The scraper blade of a concrete-levelling machine has a thin plate closing each end, to keep concrete from spilling sideways. That corner needs bracing on the inside, at two heights on each end: 600 braces a year.

The blade's flat front face and the end plate meet at a right angle. Both are 3 mm steel. From that corner the end plate reaches 31 mm forward, and the blade's face runs on sideways with nothing near. The flat part of the blade is 86 mm high.

If the end catches formwork in a turn, up to 400 N pushes sideways on the end plate's front edge. Wet concrete flows over the braces and is scraped off afterwards.

Unbraced, the end plate would bend about its corner weld, and a one-sided fillet takes repeated bending badly. A small web across the corner turns most of that bending into push and pull along its own plane.

Its legs are both 28 mm. That stops 3 mm short of the end plate's front edge and leaves a ledge for the weld. Equal legs also mean that it can't be fitted the wrong way round.

I laser-cut it from 3 mm S235, the thickness of the two plates it joins, so one weld setting serves all. The tips are cut off blunt, 2 mm wide, because a sharp point would burn away in the weld. The open side is a straight slope, which a scraper can clean.

The inner corner is clipped by 5 mm at 45 degrees. The fillet between blade and end plate runs up the inside of the corner, with legs of about 3 mm. A square corner would sit on it and hold the brace about 1.5 mm off both plates. The clip clears the fillet by 1.4 mm, a gap that the brace's own welds close, and leaves 23 mm of each leg against its plate.

CAD program (OpenSCAD, mm):

```openscad
// Blade gusset.

$fn = 96;

sheet = 3;

long = 28;
high = 28;
clip = 5;  // clears the fillet between blade and end plate

linear_extrude(sheet)
    polygon([[clip, 0], [long, 0], [long, 2], [2, high], [0, high], [0, clip]]);
```
